- One pole of the charging contact on a driverless truck's side. A dock's spring brush slides onto it and passes 100 A.
- Datum: middle of the plate's pocket in an insulating plastic block, z outward.
- Pocket: 165.6 x 40.6 mm, corner radius 5.3 mm, 7.5 mm deep.
- In the pocket's floor, at x = 61: an M8 thread in the plastic. At x = -61: a copper sleeve, 18 mm outside and 8.5 mm inside, that takes the current from the plate's back; an M8 screw passes through it.
- The brush comes over the block's edge. It must rest on the plate, not on the plastic, and mustn't catch on a screw head.
- Docks several times a shift, indoors.
- Two on each truck, 240 a year.

Copper carries the current with little heat and suits a sliding brush. The plate is 165 x 40 x 8 mm, which leaves 0.3 mm all round in the pocket and stands 0.5 mm above the block, so the brush rides on metal.

The screws set the thickness, not the current: 100 A through 40 x 8 mm is only 0.3 A/mm². A countersunk M8 head needs 5 mm of depth, and the 3 mm left under it is clamped. Both heads then lie level with the face or below it, so the brush slides over them.

The holes are 61 mm to each side of the middle. At one the screw pulls the plate's flat back onto the copper sleeve, a joint of metal on metal that doesn't loosen as plastic creeps. The other only holds the plate down. As both ends are alike, the plate can be turned round when one end wears.

It is laser-cut, drilled, countersunk and bevelled, then tumbled, which takes off burrs that would score the brush.

The edge round the plate's face has a bevel of 1 mm at 45 degrees. The top 0.5 mm of a square edge would stand in the brush's way as it comes off the plastic, and tumbling only dulls it. The bevel starts 0.5 mm below the block's face, so the brush runs up it and doesn't catch.

CAD program (FreeCAD, mm):

```python
"""Charging plate."""

import FreeCAD as App
import Part
from FreeCAD import Vector

CONTACT = (165, 40, 8)
CONTACT_SCREW = 61
CONTACT_BEVEL = 1  # starts 0.5 below the block's face, so that the brush runs up it
Z = Vector(0, 0, 1)
CLEAR = {3: 3.4, 4: 4.5, 5: 5.5, 6: 6.6, 8: 9, 10: 11, 12: 13.5, 16: 17.5}


def holes(shape, d, depth, spots, way=-Z):
    return shape.cut([Part.makeCylinder(d / 2, depth, p, way) for p in spots])


def countersunk(shape, d, depth, spots, way=-Z):
    """Clearance holes for ISO 10642 heads."""
    shape = holes(shape, CLEAR[d], depth, spots, way)
    return shape.cut([Part.makeCone(1.12 * d, d / 2, 0.62 * d, p, way) for p in spots])


plate = Part.makeBox(*CONTACT, Vector(-CONTACT[0] / 2, -CONTACT[1] / 2, 0))
plate = plate.makeFillet(5, [e for e in plate.Edges if e.BoundBox.ZLength > 1])
top = [e for e in plate.Edges if e.CenterOfMass.z > CONTACT[2] - 0.01]
plate = plate.makeChamfer(CONTACT_BEVEL, top)
plate = countersunk(plate, 8, CONTACT[2], [Vector(s * CONTACT_SCREW, 0, CONTACT[2]) for s in (-1, 1)])

result = plate
Part.show(result)
```
